At the top of a spraying robot's mast, mist spreads from an upright tube into a wider head with four arms. This piece joins tube and head. Heights are from the tube's end, in mm.

- Tube: PVC, 75 outside, 70.4 bore, sawn square.
- Head: a round ABS cap, 103 across with a 2.5 wall, whose foot lies at 16.
- Mist-laden air flows up at under 300 Pa. What condenses must run back down the tube.
- People turn and pull out the mast by the arms: up to 50 N at 148 from the axis.
- The joints stay closed for life.
- Constantly damp with dilute disinfectant.
- 500 a year.

The piece is a funnel: a spigot for the tube, a flare, and a seat for the cap. I mould it in ABS, which solvent cement bonds to both the PVC tube and the cap, so no screws stand in the mist.

- The spigot is 30 mm long and tapers from 70.3 to 69.8 mm, with a 2 mm lead-in at its tip, so it enters easily and closes on the cement near the shoulder. 50 N at 148 mm is 7.4 N·m; over some 6,600 mm² of bond at 35 mm radius the shear is only 0.03 MPa.
- A shoulder as wide as the tube sits on its end and sets the height.
- From there the wall flares to a 110 mm rim. Inside it falls about 37° toward the tube, so condensate runs back.
- The cap's foot lies on a ledge at 16 mm, inside a rim that rises to 20 mm. The rim centres the cap with 0.05 mm of play a side and hides the joint.

There is no undercut, so the mould needs no slides.

The model, in CadQuery:

```python
"""Nozzle hub. Its shoulder, at z = 0, sits on the mast; the tapered spigot is solvent-cemented in the tube."""

import cadquery as cq

MAST_D = 75
MAST_WALL = 2.3
HUB_D, HUB_FLARE, HUB_H = 110, 13, 20
CAP_D = 103
CAP_SEAT = 16
HUB_SPIGOT = 30


def turned(*points):
    """A solid of revolution about Z from the corners (radius, z) of its section."""
    return cq.Workplane("XZ").polyline(points).close().revolve(360, (0, 0, 0), (0, 1, 0))


r, rim, seat = MAST_D / 2 - MAST_WALL, HUB_D / 2, CAP_D / 2 + 0.05

result = turned((r - 0.9, -HUB_SPIGOT), (r - 0.3, 2 - HUB_SPIGOT), (r - 0.03, 0), (MAST_D / 2, 0), (rim, HUB_FLARE), (rim - 0.2, HUB_H), (seat + 0.1, HUB_H), (seat, CAP_SEAT),
              (seat - 1.8, CAP_SEAT), (seat - 1.9, HUB_FLARE - 0.5), (r - 2.3, 0), (r - 2.7, -HUB_SPIGOT))
```
